Design the bed of a tilting fixture for a laser cutting machine. It hangs between two round steel ears, 230 mm across and centred on their pivot, whose inner faces are 476 mm apart, and is welded to them. The ears swing on a horizontal pivot; take that axis, midway between the ears, as datum. The bed's top face is 40 mm below it.

On top lies a steel fixture plate, 270 mm across the pivot, 430 mm along it and 20 mm thick, with four M8 threads in its underside, at ±100 across the pivot and ±170 along it. Parts up to 350 mm across the pivot and 420 mm along it are clamped there. Fixture and part weigh up to 100 kg, and the bed may sag by 0.15 mm at most, or the cuts go out of place. Nothing may reach more than 210 mm to either side of the pivot, because the machine's hood is close. Quantity: 120 a year, two per machine.

Sag decides the thickness, not strength. The round ears meet only the middle 200 mm of the bed's ends, so I treat it as a beam 476 long and 200 wide, free to turn at its ends. The fixture plate is stiffer than that and hands its 1,000 N on at the screws, 500 N at 68 mm from each ear. In steel 15 mm thick the bed sags 0.08 mm, or 0.10 with its own 22 kg; at 10 mm the load alone would make it 0.27, over the limit. The stress at 15 mm is only 6 MPa, so plain S235 will do, and it welds to the ears.

The width of 390 reaches 20 mm past a 350 mm part on each side. Level, the bed stays 195 from the pivot; as it tilts, its lower edges come out to 203, still inside the 210 allowed. The length is the full 476 between the ears.

It is cut by laser, with 5 mm corners. Four drilled 9 mm holes on 200 × 340 let M8 screws come up from below into the fixture plate, so the upper side stays clear for parts.

The part in CadQuery (millimetres):

```python
"""Cradle plate: the bed. The origin is the middle of its top face, 40 mm below the pivot, which runs along y."""

import cadquery as cq

CLEAR = {3: 3.4, 4: 4.5, 5: 5.5, 6: 6.6, 8: 9, 10: 11, 12: 13.5, 16: 17.5}
CHEEK_GAP = 500
EAR_T = 12
CRADLE_W = 390
CRADLE_T = 15
NEST_SCREWS = (200, 340)

result = (
    cq.Workplane("XY")
    .rect(CRADLE_W, CHEEK_GAP - 2 * EAR_T)
    .extrude(-CRADLE_T)
    .edges("|Z")
    .fillet(5)
    .copyWorkplane(cq.Workplane("XY"))
    .rarray(*NEST_SCREWS, 2, 2)
    .hole(CLEAR[8])
)
```
